- One of a pair that carries the upright pin of a swinging pointer rail. With two in a machine, 40 are made a year.
- Datum: the pin's axis at the lug's mid-height.
- The pin is an M8 screw. A flat bracket face lies 13 mm behind its axis, with two M4 threads 24 mm apart, level with the lug's middle. The screws are M4 x 30 and need 8 mm in the bracket.
- Washers of 16 mm diameter press on the lug's inner face with 1000 N; the screw's head or nut presses on the outer face.
- The two lugs' middles are 74 mm apart. The rail hangs out sideways and puts 6 N m on the pair.
- The lug must be able to settle along the pin before it is screwed down.
- Workshop dust; moved by hand a few times a day.

The rail's weight is a small load: 6 N m over 74 mm is about 80 N on each lug. The washer pressure is 1000 N on some 150 mm², or 7 MPa. Aluminium 6061-T6 carries both, and a small milled block is simpler than a welded ear.

The block is 36 mm wide and 14 mm thick. It reaches from the bracket face to 9 mm in front of the pin. That makes it 22 mm deep, so an M4 x 30 screw has its 8 mm in the bracket. The 14 mm thickness leaves nearly 5 mm above and below each screw hole.

The pin hole is reamed to 8.1 mm, so the lug slides along the pin under the washers' load. The 4.5 mm screw holes then let it be fixed where it has settled.

The model, in FreeCAD:

```python
"""Hinge lug."""

import FreeCAD as App
import Part
from FreeCAD import Vector

BACK = Vector(0, 1, 0)
CLEAR = {3: 3.4, 4: 4.5, 5: 5.5, 6: 6.6, 8: 9}
HINGE_OUT = 13
HINGE_BORE = 8.1
LUG_W = 36
LUG_T = 14
LUG_SCREWS = 12

lug = Part.makeBox(LUG_W, HINGE_OUT + 9, LUG_T, Vector(-LUG_W / 2, -9, -LUG_T / 2))
corners = [
    e for e in lug.Edges
    if abs(e.CenterOfMass.y + 9) < 0.01 and abs(abs(e.CenterOfMass.x) - LUG_W / 2) < 0.01
]
lug = lug.makeFillet(2, corners)

bore = Part.makeCylinder(HINGE_BORE / 2, LUG_T + 2, Vector(0, 0, -LUG_T / 2 - 1))
screws = [
    Part.makeCylinder(CLEAR[4] / 2, HINGE_OUT + 11, Vector(s * LUG_SCREWS, -10, 0), BACK)
    for s in (-1, 1)
]

result = lug.cut([bore] + screws)
Part.show(result)
```
